Below a robot's wrist the tool turns in a crossed roller bearing whose outer ring is split. Something must clamp that ring and keep the grease in. Heights are measured down from the ring's lower face.

- Bearing: outer ring 55 mm across, in a housing bore of the same size.
- Housing: aluminium, 70 mm across. Its foot is at 1.8 mm, with a raised land at 1.9 mm outside a radius of 33.5 mm. Twelve M3 threads on a 63 mm circle, from 15°. An O-ring lies in its bore's lower edge.
- Tool flange: a hub 40 mm across turns inside, sealed by a 40 × 52 × 7 lip seal. Its rim, 63 mm across, begins at 9 mm.
- Tilting moment: 40 N m.
- A fixed zero line is needed at 90°.
- 300 a year.

To keep the split ring closed under 40 N m, the clamping force must exceed 2 × 40 / 0.0255 m = 3.1 kN. Twelve M3 at about 2 kN each give 24 kN, of which roughly half should reach the ring.

The part is a ring turned from 6061 bar. Its pilot, 54.96 mm across, enters the housing and stands 2.05 mm proud of the rim. It therefore meets the bearing first, while the rim is still 0.15 mm from the housing's land. The screws close that gap, and then the land stops the rim from dishing further. Pilot and rim are turned in one set-up, to ±0.02 mm.

That gap is for a bearing ring of the full 10 mm width. Such rings may be up to 0.1 mm narrower, which would use up the whole gap of a pilot only 2 mm proud: the land could then stop the rim before the pilot presses on the ring. At 2.05 mm the narrowest ring still leaves 0.05 mm, or 0.01 mm if pilot and land are both 0.02 mm out the wrong way, so no ring has to be measured. The housing's designer is asked to hold the land to the same ±0.02 mm from the bearing's shoulder.

Even with the gap that small, the ring stays closed. The screws stand 2 mm inside the land and 5.5 mm outside the seal's seat, beyond which the pilot is stiff. At least 2 / 7.5 of their 24 kN therefore presses on the ring: 6.4 kN, twice the 3.1 kN needed. With the narrowest rings that can be less than the rough half aimed at.

The seal sits in a 52 mm seat, 7 mm deep, against a 1 mm lip. At 8 mm the part ends 1 mm short of the tool flange.

Counterbores of 8 mm sink the screw heads and break out through the 70 mm rim as small notches. The zero line is milled between two of them.

The model, in CadQuery:

```python
"""Retainer. Clamps the output bearing's split outer ring and holds the lip seal. Z points up; the ring's lower face lies at z = -63."""

import cadquery as cq

PLAY = 0.04
LEAD = 0.5  # lead-in chamfer
CLEAR = {2.5: 2.9, 3: 3.4, 4: 4.5, 5: 5.5, 6: 6.6, 8: 9, 10: 11, 14: 15.5, 16: 18}

NOSE_D = 70
NOSE_END = -65.05  # the rim; the pilot stands 2.05 proud of it, so that it also clamps a bearing ring 0.1 under its width
RETAINER_END = -71
RETAINER_SCREWS = (63, 12, 15)  # pitch circle, count, first angle
OUTPUT_BEARING, OUTPUT_BEARING_Z, OUTPUT_SEAL = (30, 55, 10), -63, (40, 52, 7)
ZERO_LINE = (2, 0.4)  # diameter, depth into the rim

rim, pilot, seal, floor = NOSE_D / 2, (OUTPUT_BEARING[1] - PLAY) / 2, OUTPUT_SEAL[1] / 2, RETAINER_END + OUTPUT_SEAL[2]

# The half section (r, z), with its chamfers
retainer_section = [
    (seal, RETAINER_END + LEAD),
    (seal + LEAD, RETAINER_END),
    (rim - 0.3, RETAINER_END),
    (rim, RETAINER_END + 0.3),
    (rim, NOSE_END - 0.3),
    (rim - 0.3, NOSE_END),
    (pilot, NOSE_END),
    (pilot, OUTPUT_BEARING_Z - 0.3),
    (pilot - 0.3, OUTPUT_BEARING_Z),
    (seal - 2.5, OUTPUT_BEARING_Z),
    (seal - 2.5, floor),
    (seal, floor),
]

screw_circle, screw_count, screw_start = RETAINER_SCREWS

result = (
    cq.Workplane("XZ")
    .polyline(retainer_section)
    .close()
    .revolve(360, (0, 0, 0), (0, 1, 0))
    # Screw holes and head seats, from the lower face; local x is along Y
    .copyWorkplane(cq.Workplane("YX", origin=(0, 0, RETAINER_END)))
    .polarArray(screw_circle / 2, screw_start, 360, screw_count)
    .cboreHole(CLEAR[3], 8, 3.5)
    # Zero line
    .pushPoints([((NOSE_D + ZERO_LINE[0]) / 2 - ZERO_LINE[1], 0)])
    .circle(ZERO_LINE[0] / 2)
    .cutBlind(-3.5)
)
```
